Left half of a toy dinosaur's head, which closes over the end of the neck. Datum: the cheek's centre on the seam; places are (rearward, upward) in mm.

- Neck stalk: 4.8 mm wide across the seam, from 3.9 to 8.2 rearward. From 0.4 to 2.4 upward it widens to 8 mm. Above that a post, 4 mm wide and 2.4 mm deep from 3.9 rearward, rises to 6.6. The stalk stands on the neck's top, at −0.9 upward; the neck's front is at 3.4 rearward.
- Right half: a peg of 2.3 mm, 3 mm long, at (−11, 4.3); at (0, 0) a recess 4.55 mm wide and 0.8 mm deep.
- One 2.2 × 8 tapping screw from the right at (0, 0), its head seated 2.3 mm right of the seam.
- A finger pushes with 10 N, sideways on the cheek or back on the snout. The head must not wobble or lift off.
- It should look like a head with eye, jaw and cheek. 50,000 a year.

The head has to hold the neck firmly with one screw. The floor and a shelf nearly 6 mm above it each have a notch for the stalk, so a push becomes a couple between two places. The notches are a hair shallower than the stalk, which lets the screw clamp it, and small crush ribs take up the side play. The stalk's wide part sits above the floor, so the head can't lift off.

ABS moulding gives the shape and the surface. The wall is 1.1 mm, and the half parts on the seam, so notches, bosses and peg hole all lie along the pull.

At the cheek a 4.4 mm spigot enters the other half's recess by 0.8 mm. Its 1.65 mm pilot hole gives the screw 6.5 mm of length. The peg hole at the snout stops the halves from turning about the screw.

The eye is a blind hole, 3 mm wide. A hexagonal cheek stands 1 mm proud.

The part in build123d (millimetres):

```python
"""Left head."""

from functools import cache
from math import radians, tan
from build123d import *

SLIGHT = 0.6  # draft of bosses, wells and pockets
SNUG = 0.03  # light interference: the notches are this much shallower than the stalk
SEAT = 0.075  # play on each side of a trapped tongue
CRUSH, CRUSH_D = 0.04, 0.8  # crush ribs take up that play: their bite and their diameter
LEAD = 0.3  # lead-in chamfers
RIB_T = 1.2
HEAD_X, HEAD_WALL, HEAD_EDGE = 8.5, 1.1, 1.1
HEAD = [(-20.6, 9.7), (-20.3, -0.9), (-4.3, -0.9), (-4.3, -2.5), (-15.9, -3.2), (-15.9, -6.7), (-11.5, -7), (2.4, -5.8), (3.2, -0.8), (10.5, -0.8), (10.4, 3), (7.6, 9.3), (-2.5, 10.5)]
HEAD_BLENDS = [(0, 2), (1, 1.5), (5, 1.5), (10, 4), (11, 1.5), (12, 20)]  # corner of the outline, radius
SNOUT, JAW, MOUTH = ((-12.7, 8.5), (-20.6, 5.6)), ((-12.2, 8.5), (-15.9, 5.8)), -1.9
EYE, EYE_D, EYE_DEEP = Vector(-3.1, 7.3), 3, 2.5
CHEEK_R, CHEEK_TURN, CHEEK_HIGH, CHEEK_DISH_D = 3.7, 17, 1, 3.8
HEAD_PEG = (-11, 4.3)
HEAD_PEG_D = 2.4
HEAD_BOSS_D = 4.8
HEAD_PILOT_D = 1.65
SKULL_FLOOR = -0.8
NAPE = [(8.2, 4), (8.2, -12), (8.5, -17), (9.4, -21.6), (11.1, -28), (13.5, -35), (13.3, -39), (11.2, -47)]
STALK_X = 2.4
STALK_T = 4.3
STALK_FRONT = NAPE[0][0] - STALK_T
POST_X = 2
POST_T = 2.4
SHELF_AT = 5.6
SHELF_FROM = 1
SPIGOT_D = 4.4
SPIGOT_L = 0.8
WELL_D = 4.4
WELL_WALL = 1.15


def outline(points):
    """A face through these corners that looks along +z."""
    corners = [Vector(p) for p in points]
    area = sum(a.cross(b).Z for a, b in zip(corners, corners[1:] + corners[:1]))
    return Face(Wire.make_polygon(corners if area > 0 else corners[::-1]))


def inset(face, by):
    """The face with its outline moved inwards."""
    return Face(face.outer_wire().offset_2d(-by, kind=Kind.INTERSECTION))


def post(at, d, foot, tip, draft=SLIGHT):
    """A round boss or core of diameter d at its tip, which widens towards its foot."""
    r = d / 2 + abs(tip - foot) * tan(radians(draft))
    base = Plane((*tuple(at)[:2], foot), z_dir=(0, 0, tip - foot))
    return Solid.make_cone(r, d / 2, abs(tip - foot), base) if draft else Solid.make_cylinder(r, abs(tip - foot), base)


def bore(at, d, mouth, floor, lead=LEAD, draft=0):
    """A hole of diameter d at its floor, with a lead-in at its mouth."""
    return post(at, d, mouth, floor, draft) + post(at, d, mouth, mouth + (lead if floor > mouth else -lead), 45)


def peg(at, d, foot, tip, lead=LEAD, draft=0):
    """A peg of diameter d behind the lead-in at its tip."""
    neck = tip - (lead if tip > foot else -lead)
    return post(at, d, foot, neck, draft) + post(at, d - 2 * lead, neck, tip, 45)


def block(size, foot, tip, at=(0, 0), turn=0.0, draft=SLIGHT):
    """A rectangular boss or core of that size at its foot, which narrows towards its tip."""
    rectangle = lambda less, z: Location((*tuple(at)[:2], z), (0, 0, turn)) * Face.make_rect(size[0] - less, size[1] - less).outer_wire()
    return Solid.make_loft([rectangle(0, foot), rectangle(2 * abs(tip - foot) * tan(radians(draft)), tip)], True)


def notch(length, width, half, ribs_at=()):
    """A notch in both halves of a seam; crush ribs at these two places along its sides grip a tongue that is SEAT narrower on each."""
    room = Solid.make_box(length, width, 2 * half, Plane((-length / 2, -width / 2, -half)))
    for side, along in zip((1, -1), ribs_at):
        room -= post((along, side * (width / 2 - SEAT - CRUSH + CRUSH_D / 2)), CRUSH_D, -half - 1, half + 1, 0)
    return room


def head_slopes(wall=0.0):
    """The slanted sides of snout and jaw, as two wedges to cut away."""
    wedges = []
    for (rear, tip), low, high in ((SNOUT, MOUTH, 15), (JAW, -12, MOUTH)):
        rear, tip = Vector(rear[0], low, rear[1]), Vector(tip[0], low, tip[1])
        along = (tip - rear).normalized()
        inward = Vector(-along.Z, 0, along.X) * wall
        a, b = rear - along * 4 + inward, tip + along + inward
        wedges.append(Solid.extrude(Face(Wire.make_polygon([a, b, b + (0, 0, 12), a + (0, 0, 4)])), (0, high - low, 0)))
    return wedges


def stalk_notch(y=SKULL_FLOOR + HEAD_WALL / 2, thickness=STALK_T, half=STALK_X):
    """In the floor or the shelf of the head: its ribs bite the neck's stalk, and the screw clamps it."""
    return Pos(STALK_FRONT + thickness / 2, y) * Rot(0, 0, 90) * notch(2 * HEAD_WALL, thickness + 2 * SEAT, half - SNUG / 2, (0, 0))


def head_face():
    """The side view of the head."""
    with BuildSketch(mode=Mode.PRIVATE) as side:
        add(outline(HEAD))
        for corner, radius in HEAD_BLENDS:
            fillet(side.vertices().sort_by_distance(HEAD[corner])[0], radius)
    return side.face()


@cache
def head_blank():
    """What both halves of the head share, drawn for the left one: the seam on z = 0."""
    side = head_face()
    with BuildPart() as room:
        extrude(inset(side, HEAD_WALL), HEAD_X - HEAD_WALL, taper=SLIGHT)
        add(head_slopes(HEAD_WALL), mode=Mode.SUBTRACT)
    with BuildPart() as head:
        extrude(side, HEAD_X, taper=SLIGHT)
        add(head_slopes(), mode=Mode.SUBTRACT)
        sides = [f for f in head.faces() if f.normal_at().Z > 0.5]
        rim = [e for f in sides for e in f.edges() if sum(e in g.edges() for g in sides) == 1]
        fillet(rim, HEAD_EDGE)
        with BuildSketch():
            RegularPolygon(CHEEK_R, 6, rotation=CHEEK_TURN)
        extrude(amount=HEAD_X + CHEEK_HIGH, taper=SLIGHT)
        add(room.part, mode=Mode.SUBTRACT)
        add(post((0, 0), CHEEK_DISH_D, HEAD_X + CHEEK_HIGH, HEAD_X + 0.1, 10), mode=Mode.SUBTRACT)
        add(post((0, 0), WELL_D + 2 * WELL_WALL, HEAD_X - HEAD_WALL + 0.2, 0))
        add(post(EYE, HEAD_BOSS_D, HEAD_X - HEAD_WALL + 0.2, HEAD_X - EYE_DEEP - HEAD_WALL))
        add(post(EYE, EYE_D, HEAD_X, HEAD_X - EYE_DEEP), mode=Mode.SUBTRACT)

        # The floor and a shelf above it hold the neck's stalk
        shelf = block((HEAD[10][0] - SHELF_FROM, RIB_T), HEAD_X - HEAD_WALL, 0, ((HEAD[10][0] + SHELF_FROM) / 2, SHELF_AT))
        add(shelf & Solid.extrude(inset(outline(HEAD), HEAD_WALL / 2), (0, 0, HEAD_X)))
        add([stalk_notch(), stalk_notch(SHELF_AT, POST_T, POST_X)], mode=Mode.SUBTRACT)
    return head.part


blank = head_blank()
with BuildPart() as head:
    add(blank)

    # Spigot and pilot for the screw, and a hole for the locating peg
    add(peg((0, 0), SPIGOT_D, 0, -SPIGOT_L))
    add(bore((0, 0), HEAD_PILOT_D, -SPIGOT_L, HEAD_X - HEAD_WALL, draft=SLIGHT), mode=Mode.SUBTRACT)
    add(post(HEAD_PEG, HEAD_BOSS_D, HEAD_X - HEAD_WALL, 0))
    add(bore(HEAD_PEG, HEAD_PEG_D, 0, HEAD_X - HEAD_WALL, draft=SLIGHT), mode=Mode.SUBTRACT)

result = head.part
```
